- Carries one motor of a four-rotor drone out from the hub. Distances run from the tube's inner end.
- The hub's socket, bore 25.05 mm, holds it from 0 to 70 mm. The motor's clamp, for 25 mm, holds it from 211 to 245 mm.
- Fixed 3 mm dowels reach down through the top wall at 3.7 and 229.7 mm, to keep the motor upright. The tube slides endways past the first, and is laid onto the second from below.
- Two 3 mm power leads and a 1.5 mm signal lead run inside, in a braided sleeve.
- At 307 mm the rotor lifts 40 N, and 0.42 kg of motor and mount is carried.
- Rotors hover at 50 to 52 Hz. With the socket taken as rigid and the carried mass as a point, the first bending mode must be above 75 Hz.
- Humid air; 20 a year.

The clamps fix the outside at 25 mm, so the wall is the real choice, and stiffness settles it. With 1.5 mm of 6061, the second moment is 7,676 mm⁴ and the 237 mm overhang has a stiffness of 119 N/mm. With 0.42 kg at its end that gives about 85 Hz. A 1 mm wall would give 71 Hz and fail. Stress is low: 40 x 237 / 614 = 15 MPa at the socket's mouth.

The tube is sawn to 245 mm and anodised. Two slots, 3.05 mm wide, are milled in the top wall in one set-up, because any twist between them would tilt the motor. The inner slot is open at the end, so the tube can slide in past its dowel. The outer one is closed, and 3.5 mm longer than it is wide, which takes up errors in length. The 22 mm bore leaves ample room for the leads. Sharp edges at the tube's ends and slots, though, could fray the braided sleeve and then cut the leads' insulation as the arm shakes. The bore therefore has a 0.5 mm chamfer at both ends, and the slots are deburred inside and out, before the tube is anodised.

The part in build123d (millimetres):

```python
"""Arm tube. z runs outward from its inner end, and -x is up."""

from build123d import *

PIN_D = 3
ARM_D = 25
ARM_WALL = 1.5
ARM_L = 245
EDGE = 0.5  # chamfer at the bore's ends, where the leads pass
PIN_SLOT = PIN_D + 0.05  # a dowel at each end of the tube keeps the motor upright
ARM_SLOTS = [(-PIN_D, 5), (ARM_L - 17, ARM_L - 13.5)]  # along the tube's top, between the centres of each slot's ends
CUT = Mode.SUBTRACT


def turned(profile):
    """A solid of revolution about z, from its (radius, z) corners."""
    with BuildPart() as piece:
        with BuildSketch(Plane.XZ):
            Polygon(*profile, align=None)
        revolve(axis=Axis.Z)
    return piece.part


def ring(outside, bore, z0, z1):
    return turned([(bore / 2, z0), (outside / 2, z0), (outside / 2, z1), (bore / 2, z1)])


with BuildPart() as tube:
    add(ring(ARM_D, ARM_D - 2 * ARM_WALL, 0, ARM_L))
    chamfer(tube.edges().filter_by(GeomType.CIRCLE).filter_by(lambda e: e.radius < (ARM_D - ARM_WALL) / 2), EDGE)
    with BuildSketch(Plane.YZ):
        for start, end in ARM_SLOTS:
            SlotCenterPoint((0, (start + end) / 2), (0, end), PIN_SLOT)
    extrude(amount=-ARM_D, mode=CUT)  # deburr the slots inside and out before anodising

result = tube.part
```
